- Job: feed a thyristor's anode from the minus terminal, and pass the chip's heat into an alumina plate 0.38 mm thick.
- Positions are from the chip's centre, x across and y along the module.
- The chip stands on an 11.4 mm square metal spacer, centred at 0, 0.
- The terminal's soldered sole covers x 0.7 to 4.9 and y −14.5 to −6.5 mm.
- Limits: ceramic edges at x = ±8 and y = −16.5 mm; other power copper from y = 7 mm; a gate contact at x −7 to −0.5, y −15.5 to −7 mm.
- The gate contact and the other power copper can differ from this part by 1,800 V. Silicone gel covers everything.
- Load: 167 A rms, a 25,300 A²s surge, and 150 W from the chip.
- The ceramic's back carries 0.3 mm copper.
- Yearly need: 200,000, for modules that heat and cool often.

Two jobs give this land its L shape. A 14 × 12 mm seat carries the chip's spacer, and a lane 6.5 mm wide runs 9.5 mm past the gate contact to take the terminal.

The seat is as wide as a 1 mm margin to the ceramic's edges allows, because heat spreads sideways in the copper. Taking 150 mm², between the spacer's 130 and the seat's 168, the alumina costs 150 × 0.38 / (0.024 × 150) = 16 K.

The gate contact sits near the cathode's potential, so it too needs a 1 mm gap.

The lane's section is 6.5 × 0.3 = 1.95 mm², or 86 A/mm². The sole ends 0.8 mm from the spacer, and the ceramic cools the copper between.

It is blanked from oxygen-free foil and left bare, since its surface oxide forms the bond to the alumina near 1,070 °C. The 0.3 mm thickness matches the copper on the back, which limits warping.

CAD program (build123d, mm):

```python
"""Minus land. The origin is the ceramic's centre, so the chip's centre lies at x = 0, y = -14.5; z = 0 is the face on the alumina."""

from build123d import *

CERAMIC_W = 16
CERAMIC_L = 62
FOIL_T = 0.3
GAP = 1
LAND_R = 0.5
CHIP_Y = 14.5
CHIP_W = 12
LAND_X, LAND_Y = CERAMIC_W / 2 - GAP, CERAMIC_L / 2 - GAP
SEAT_IN, SEAT_OUT = CHIP_Y - CHIP_W / 2, CHIP_Y + CHIP_W / 2
MINUS_LAND = [(GAP / 2, -LAND_Y), (LAND_X, -LAND_Y), (LAND_X, -SEAT_IN), (-LAND_X, -SEAT_IN),
              (-LAND_X, -SEAT_OUT), (GAP / 2, -SEAT_OUT)]
outline = MINUS_LAND
radius = LAND_R
thickness = FOIL_T
hole = 0

with BuildPart() as blank:
    with BuildSketch() as shape:
        Polygon(*outline, align=None)
        fillet(shape.vertices(), radius)
        if hole:
            Circle(hole / 2, mode=Mode.SUBTRACT)
    extrude(amount=thickness)

result = blank.part
```
